A spot lamp of 0.44 kg rides on top of a camera tube that tilts from 30° down to 90° up, outdoors, and this part joins the two; 200 a year. Measured along the tube from the rear of the lamp's barrel, the tube's top has a flat 17 mm wide with M4 threads at −28 and −17 and a 5 mm dowel hole at 70, and a cable gland 17 mm across stands at −46. The lamp is 140 mm long and has a flat underside 11.6 mm above the tube's, with M4 threads 10 mm deep at 40 and 100.

The lamp covers most of the joint, so the screws into the tube must sit behind it, where a key can reach them. The foot is a bar of 6061, 151 mm long, milled from flat stock. It runs from −35, just clear of the gland, to 116 under the lamp.

It is 16 mm wide, to rest wholly on the 17 mm flat, and 11.6 mm thick to fill the gap. Two countersunk M4 screws from below hold the lamp first; their heads sink in, so the foot lies flat. Two more go down through the tail into the tube.

Those two stand only 11 mm apart, too close to keep the lamp straight. A 5 mm dowel at 70, pressed 7 mm into the foot, does that. The tube never turns upside down, but when it points straight up the lamp's 4.3 N act 41 mm off the flat and try to lift the front with 0.18 N m. The foot would tip about its rear end, 18 mm behind the screw at −17; that adds about 10 N to a screw that clamps with over 1000 N, so the front needs no screw.

CAD program (build123d, mm):

```python
"""Lamp foot. The rear of the lamp's barrel is at x = -22, and the foot's underside at z = 0; TUBE_LAND and LAMP_Z are heights above the tube's axis."""

from build123d import *

TUBE_LAND = 59.4
LAMP_D = 60
LAMP_L = 140
LAMP_X = -22
LAMP_Z = 100
CLEAR = {3: 3.4, 4: 4.5, 5: 5.5, 6: 6.6, 8: 9}


def grid(xs, ys):
    return [(x, y) for x in xs for y in ys]


def mirrored(half):
    """An outline from its half at -y, given with x rising."""
    return [*half, *[(x, -y, *r) for x, y, *r in reversed(half)]]


def level(z):
    return Plane.XY.offset(z)


def under(z):
    """The face that looks down at z; its y runs against the piece's."""
    return Plane((0, 0, z), x_dir=(1, 0, 0), z_dir=(0, 0, -1))


def on(plane, points):
    return [plane.location * Pos(*p) for p in points]


LAMP_FOOT_XS = (LAMP_X - 28, LAMP_X - 17)
LAMP_SCREW_XS = (LAMP_X + 40, LAMP_X + 100)
LAMP_DOWEL_X = LAMP_X + LAMP_L / 2
DOWN = (Align.CENTER, Align.CENTER, Align.MAX)


def outline(corners):
    """A sketch through corners (x, y) or (x, y, radius)."""
    if sum(a[0] * b[1] - b[0] * a[1] for a, b in zip(corners, [*corners[1:], corners[0]])) < 0:
        corners = corners[::-1]
    with BuildSketch() as sketch:
        Polygon(*[c[:2] for c in corners], align=None)
        for x, y, *radius in corners:
            if radius and radius[0]:
                fillet(sketch.vertices().sort_by_distance((x, y, 0))[0], radius[0])
    return sketch.sketch


def drill(places, d, depth):
    with Locations(*places):
        Cylinder(d / 2, depth, align=DOWN, mode=Mode.SUBTRACT)


def countersink(places, m, depth):
    """Clearance holes for ISO 10642 heads."""
    drill(places, CLEAR[m], depth)
    with Locations(*places):
        Cone(m / 2, 1.12 * m, 0.62 * m, align=DOWN, mode=Mode.SUBTRACT)


LAMP_FOOT_T = LAMP_Z - LAMP_D / 2 + 1 - TUBE_LAND

with BuildPart() as foot:
    extrude(outline(mirrored([(LAMP_FOOT_XS[0] - 7, -8, 4), (LAMP_X + LAMP_L - 24, -8, 4)])), LAMP_FOOT_T)
    drill(on(level(LAMP_FOOT_T), grid(LAMP_FOOT_XS, [0])), CLEAR[4], LAMP_FOOT_T)
    countersink(on(under(0), grid(LAMP_SCREW_XS, [0])), 4, LAMP_FOOT_T)
    drill(on(under(0), [(LAMP_DOWEL_X, 0)]), 5, 7)

result = foot.part
```
